At a robot's shoulder, a reducer bolts to the column's wall and the motor's shaft plugs in through that wall. This part lines the reducer up with the wall and keeps its grease from the motor. Heights are from the reducer's face, toward the motor.

- Reducer: recess of 50 mm diameter, 6.2 mm deep.
- Wall: 50 mm H7 bore from the face up to 14.5 mm.
- Motor: its spigot ends at 15 mm; its shaft is 19 mm.
- Shaft seal 19 × 35 × 7, and an O-ring 47 × 1.5 toward the reducer.
- It goes in from the motor side while the link arm, over 17 kg, hangs between the cheeks.
- The reducer's screws carry the torque. 600 a year.

One sleeve can do both jobs if it spans the joint face. It runs from 6 mm inside the reducer to 14.8 mm in the wall, 0.2 mm short of each neighbour. The motor's spigot then shuts it in, and it needs no fastening.

The outside is 49.98 mm, which leaves 0.02 mm of play in a 50 mm bore. Half-millimetre chamfers help it find the reducer while the arm is still hanging, and C45 steel stands being pushed home under that weight.

A groove 2 mm wide and 1.2 mm deep lies on the reducer's side of the joint, so the O-ring stops grease before it reaches the face. The shaft seal sits in a 35 mm seat, 8 mm deep, at the motor end. Below it the bore is 23 mm, 2 mm clear of the shaft. Outside and seal seat are turned in one chucking, to keep them concentric.

CAD program (FreeCAD, mm):

```python
"""A2 centring bush."""

import FreeCAD as App
import Part
from FreeCAD import Vector

CYCLOIDS = {"A2": {"bush": 50, "shaft": 19, "seal": 35}}


def bush(unit, length):
    """Centres a reducer's carrier on its wall; an O-ring outside and the motor shaft's lip seal inside keep the grease in."""
    r, bore, seal = unit["bush"] / 2 - 0.01, unit["shaft"] / 2 + 2, unit["seal"] / 2
    low, high, deep = BUSH_GROOVE
    return [(bore, -6), (r - 0.5, -6), (r, -5.5), (r, low), (r - deep, low), (r - deep, high), (r, high), (r, length - 0.5), (r - 0.5, length),
            (seal + 0.5, length), (seal, length - 0.5), (seal, length - 8), (bore, length - 8)]


BUSH_GROOVE = (-4, -2, 1.2)
A2_BUSH = bush(CYCLOIDS["A2"], 14.8)

profile = [Vector(x, 0, z) for x, z in A2_BUSH]
face = Part.Face(Part.makePolygon(profile + profile[:1]))
piece = face.revolve(Vector(0, 0, 0), Vector(0, 0, 1), 360)

result = piece
Part.show(result)
```
